Design the side of the front axle carrier on a glass lifter; one stands on each side, 300 a year. The carrier slides sideways on two bars and holds the drive axle. All positions are from the axle's centre.

The bars lie 197 mm behind, one 25 mm below and one 195 mm above. They end in 25 mm spigots with M10 threads. The drive's flange has four M10 threads at ±42 mm both ways, around a 50 mm axle tube. The drive arrives complete, with 126 mm hub flanges already on its ends, after the bars are in. Its motor rises 206 mm above the axle.

A sheet hood must screw on over the top and front. A mudguard of 250 mm radius hangs on the outside, and on the right a pair of actuator lugs sits inside, centred 120 mm behind and 75 mm up. The floor is 225 mm below. With a pane carried to one side, the drive's flange pushes up on this side with 12 kN. Wet, dirty sites.

The drive can't be threaded through a closed hole because of its hub flanges. So the plate has a slot, 52 mm wide and open at the bottom, and the drive comes up from below. The slot ends in a half round about the axle's centre, and four 11 mm holes take the flange bolts.

It is laser-cut from 12.7 mm S355, so the mudguard and lugs can be welded on. The two bar holes are cut undersize and reamed to 25 mm after welding, because the spigots are only 0.05 mm smaller. The flange's 12 kN acts 197 mm ahead of bars 220 mm apart, which puts about 12.3 kN on each 25 mm hole: 12,300 / (25 × 12.7) = 39 MPa.

The top edge lies 289 mm above the axle, clear of the motor, and runs into the front in one 303 mm radius, so the hood is a simple rolled sheet. Two M6 holes, 14 mm deep, are tapped into the plate's edges for it. The lower edge stays 150 mm off the floor.

CAD program (build123d, mm):

```python
"""Carrier side, drawn flat: x runs forward from the rear axle, and y (the z of the hood's screws) up from the floor. The drive axle's centre is at (1325, 225)."""

import math
from build123d import *

T13 = 12.7
PITCH = {4: 0.7, 5: 0.8, 6: 1, 8: 1.25, 10: 1.5, 12: 1.75, 16: 2, 20: 2.5}  # ISO metric coarse
CLEAR = {4: 4.5, 5: 5.5, 6: 6.6, 8: 9, 10: 11, 12: 13.5}
WHEELBASE = 1325
TYRE_R = 225
DECK_Z = 150
SHIFT_X = 1128
SHIFT_Z = (200, 420)
HOOD_REAR = 1085
HOOD_TOP = 514
HOOD_R = 303
HOOD_FRONT = 1160 + HOOD_R
HOOD_SCREWS = ((1115, HOOD_TOP, 0, 1), (HOOD_FRONT, 175, 1, 0))  # x, z and the way that they face
AXLE_BOLT = 42


def sin(angle):
    return math.sin(math.radians(angle))


def tan(angle):
    return math.tan(math.radians(angle))


def outline(*corners):
    """A sketch through corners (x, y), rounded where a radius follows."""
    edges, ends = [], []
    for k, corner in enumerate(corners):
        here, radius = Vector(corner[:2]), corner[2] if len(corner) > 2 else 0
        back, on = ((Vector(other[:2]) - here).normalized() for other in (corners[k - 1], corners[(k + 1) % len(corners)]))
        half = back.get_angle(on) / 2
        leg = radius / tan(half)
        ends.append((here + back * leg, here + (back + on).normalized() * (radius / sin(half) - radius) if radius else None, here + on * leg))
    for (start, middle, end), after in zip(ends, ends[1:] + ends[:1]):
        if middle is not None:
            edges.append(Edge.make_three_point_arc(start, middle, end))
        if (after[0] - end).length > 1e-6:
            edges.append(Edge.make_line(end, after[0]))
    face = Face(Wire(edges))
    return face if face.normal_at().Z > 0 else -face


def disc(d, at=(0, 0)):
    return Face(Wire.make_circle(d / 2, Plane((*at, 0))))


def profile(*corners):
    """Half of a turned piece's section: corners (radius, z), chamfered where a size follows."""
    points = []
    for k, corner in enumerate(corners):
        here = Vector(corner[:2])
        near = (corners[k - 1], corners[(k + 1) % len(corners)])
        points += [tuple(here + (Vector(other[:2]) - here).normalized() * corner[2])[:2] for other in near] if len(corner) > 2 else [corner]
    return Plane.XZ * outline(*points)


def blind(d, z, way, depth):
    """The corners of a blind tapped hole on the axis, from its mouth at z to the drill's point."""
    core, floor = round(d - PITCH[d], 1) / 2, z + way * (depth + 3 * PITCH[d])
    return (d / 2, z), (d / 2, z + way * depth), (core, z + way * depth), (core, floor), (0, floor + way * core / tan(59))


def aim(at, way, x=None):
    return Plane(at, x_dir=x, z_dir=way).location


def holes(d, *points, plane=Plane.XY, start=-700, end=700):
    """Round holes along a plane's normal."""
    extrude([plane.offset(start) * disc(d, point) for point in points], end - start, dir=plane.z_dir, mode=Mode.SUBTRACT)


def tapped(d, depth, *places):
    """Blind tapped holes, each down from a place's origin."""
    for place in places:
        add(Solid.revolve(profile((0, 0), *blind(d, 0, -1, depth)), 360, Axis.Z).moved(place), mode=Mode.SUBTRACT)


AXLE_BOLTS = [(WHEELBASE + a * AXLE_BOLT, TYRE_R + b * AXLE_BOLT) for a in (-1, 1) for b in (-1, 1)]

with BuildPart() as p:
    extrude(outline((HOOD_REAR, DECK_Z, 8), (WHEELBASE - 26, DECK_Z, 4), (WHEELBASE - 26, TYRE_R + 26, 26), (WHEELBASE + 26, TYRE_R + 26, 26), (WHEELBASE + 26, DECK_Z, 4),
                    (HOOD_FRONT, DECK_Z, 4), (HOOD_FRONT, HOOD_TOP, HOOD_R), (HOOD_REAR, HOOD_TOP, 4)), T13)
    holes(25, *[(SHIFT_X, z) for z in SHIFT_Z])
    holes(CLEAR[10], *AXLE_BOLTS)
    tapped(6, 14, *[aim((x, z, T13 / 2), (u, w, 0)) for x, z, u, w in HOOD_SCREWS])

result = p.part
```
